Two of these, one above the other with 3 mm between them, make the driven finger of a small gripper. The servo's horn lies between them and is screwed to the lower one.

- Datum: the finger's pivot, with x along its first stretch.
- Horn: hub 7.2 mm across, 3 mm deep below its arm. The arm lies along +x, with 1.7 mm screws at 8.5 and 13.5. A driver must reach the hub's screw from above.
- Gearing: 1:1 with a mirrored finger, pivots 18.3 mm apart, over 130° of opening.
- Shut, the finger's first stretch points 19.5° outward, and the tip must lie about 55 mm ahead of the pivots, 2.6 mm short of the centre line.
- A soft cap of 7 mm bore stretches over both tips.
- Loads: 1.4 N of grip; 3 N square to the plate at the tip.
- Both plates are alike: 6,000 a year.

Gear, finger and jaw can be one flat outline, so I laser-cut them together from 3 mm acrylic, which also fills the hub's depth.

The root has twelve tooth places, one of them taken by the finger. The teeth are 2.2 mm thick on a pitch of 4.8, which leaves 0.4 mm of backlash for the cut. They are turned a quarter pitch from the finger's line; the mirrored finger supplies the other quarter, so the jaws meet in the middle.

The finger leaves outward, bends back by 18.5° after 21.8 mm and turns in to a jaw 3.4 mm wide, slim enough for the cap. M3 screws tie the plates at both knuckles. The upper plate's 7.4 mm hole lets the driver through.

The finger is 5.4 mm wide. At the outer horn screw 3.2 mm is left, and the lower plate alone carries the blow: 3 × 36.5/(3.2 × 3²/6) = 23 MPa in bending, with some twist on top. That is the section to test.

CAD program (CadQuery, mm):

```python
"""Driven finger plate."""

import math
import cadquery as cq

SHEET = 3  # extruded, within 0.15
M3_HOLE = 3.2
HORN_HUB_D = 7.2
HORN_HOLES = (6, 8.5, 11, 13.5, 16)  # as moulded in the servo's horn
HUB_HOLE = HORN_HUB_D + 0.2
TAPPING_HOLE = 2.2
INNER_SCREW, OUTER_SCREW = HORN_HOLES[1::2]
FINGER_PITCH = 18.3
TEETH, PRESSURE_ANGLE = 12, 20
TOOTH_TIP_R, TOOTH_ROOT_R, TOOTH_T, TOOTH_LAND, TOOTH_FILLET = 10.4, 7.2, 2.2, 0.6, 0.5
TOOTH_PHASE = 360 / TEETH / 4  # a quarter pitch each way, so that the jaws close on the centre line
FINGER_W = 5.4  # at the outer horn screw it is the finger's weakest section: flatwise it bears 4.4 N at the tip
PHALANX = (21.8, 15.7)  # pivot to first knuckle, first to second
KNUCKLE_D = (8.3, 11)
KNUCKLE_BEND, TIP_BEND = 18.5, 48
JAW_REACH, JAW_DROP, JAW_T = 18.9, 14.4, 3.4  # from the second knuckle to the centre of the tip
KNUCKLE_1 = cq.Location((PHALANX[0], 0, 0), (0, 0, 1), -KNUCKLE_BEND)
KNUCKLE_2 = KNUCKLE_1 * cq.Location((PHALANX[1], 0, 0))
FROM_EDGE = (False, True)


def polar(radius, degrees):
    return radius * math.cos(math.radians(degrees)), radius * math.sin(math.radians(degrees))


def horn_seat():
    """Holes for a horn's hub, at the origin, and for its two screws, both in a single arm."""
    return (
        cq.Workplane("XY")
        .circle(HUB_HOLE / 2)
        .pushPoints([(INNER_SCREW, 0), (OUTER_SCREW, 0)])
        .circle(TAPPING_HOLE / 2)
        .extrude(SHEET)
    )


def tooth():
    """One slim involute tooth along +x, relieved toward its tip."""
    pitch_r = FINGER_PITCH / 2
    base_r = pitch_r * math.cos(math.radians(PRESSURE_ANGLE))

    def involute(radius):
        angle = math.acos(min(1, base_r / radius))
        return math.tan(angle) - angle

    flank = [polar(r, math.degrees(TOOTH_T / FINGER_PITCH + involute(pitch_r) - involute(r))) for r in (base_r, pitch_r)]
    flank.append((TOOTH_TIP_R, TOOTH_LAND / 2))
    other = [(x, -y) for x, y in flank]
    foot_x, foot_y = TOOTH_ROOT_R - 1, flank[0][1]
    return (
        cq.Workplane("XY")
        .moveTo(*flank[0])
        .lineTo(foot_x, foot_y)
        .lineTo(foot_x, -foot_y)
        .lineTo(*other[0])
        .threePointArc(other[1], other[2])
        .lineTo(*flank[2])
        .threePointArc(flank[1], flank[0])
        .close()
        .extrude(SHEET)
    )


def jaw(plane):
    """From the second knuckle to the tip: a slanted bar that ends in the flat jaw."""
    run = JAW_DROP / math.tan(math.radians(TIP_BEND))
    side_x, side_y = polar(FINGER_W / 2, 90 - TIP_BEND)
    mitre = FINGER_W / 2 / math.sin(math.radians(TIP_BEND)) - JAW_T / 2 / math.tan(math.radians(TIP_BEND))
    back, face = JAW_T / 2 - JAW_DROP, -JAW_T / 2 - JAW_DROP
    return (
        cq.Workplane(plane)
        .moveTo(JAW_REACH, back)
        .lineTo(run + mitre, back)
        .lineTo(side_x, side_y)
        .lineTo(-side_x, -side_y)
        .lineTo(run - mitre, face)
        .lineTo(JAW_REACH, face)
        .threePointArc((JAW_REACH + JAW_T / 2, -JAW_DROP), (JAW_REACH, back))
        .close()
        .extrude(SHEET)
    )


def at_tooth_root(edge):
    centre = edge.Center()
    return abs(math.hypot(centre.x, centre.y) - TOOTH_ROOT_R) < 0.01 and abs(centre.y) > 0.01


def finger_blank(phase):
    """Finger with its toothed root at the origin; it bends toward -y."""
    finger = cq.Workplane("XY").circle(TOOTH_ROOT_R).extrude(SHEET)
    for i in range(1, TEETH):
        finger = finger.union(tooth().rotate((0, 0, 0), (0, 0, 1), phase + i * 360 / TEETH))
    finger = finger.edges("|Z").filter(at_tooth_root).fillet(TOOTH_FILLET)

    plane_1, plane_2 = cq.Plane(KNUCKLE_1), cq.Plane(KNUCKLE_2)
    finger = (
        finger
        .union(cq.Workplane("XY").rect(PHALANX[0], FINGER_W, centered=FROM_EDGE).extrude(SHEET))
        .union(cq.Workplane(plane_1).circle(KNUCKLE_D[0] / 2).extrude(SHEET))
        .union(cq.Workplane(plane_1).rect(PHALANX[1], FINGER_W, centered=FROM_EDGE).extrude(SHEET))
        .union(cq.Workplane(plane_2).circle(KNUCKLE_D[1] / 2).extrude(SHEET))
        .union(jaw(plane_2))
    )
    for plane in (plane_1, plane_2):
        finger = finger.cut(cq.Workplane(plane).circle(M3_HOLE / 2).extrude(SHEET))
    return finger


result = finger_blank(-TOOTH_PHASE).cut(horn_seat())
```
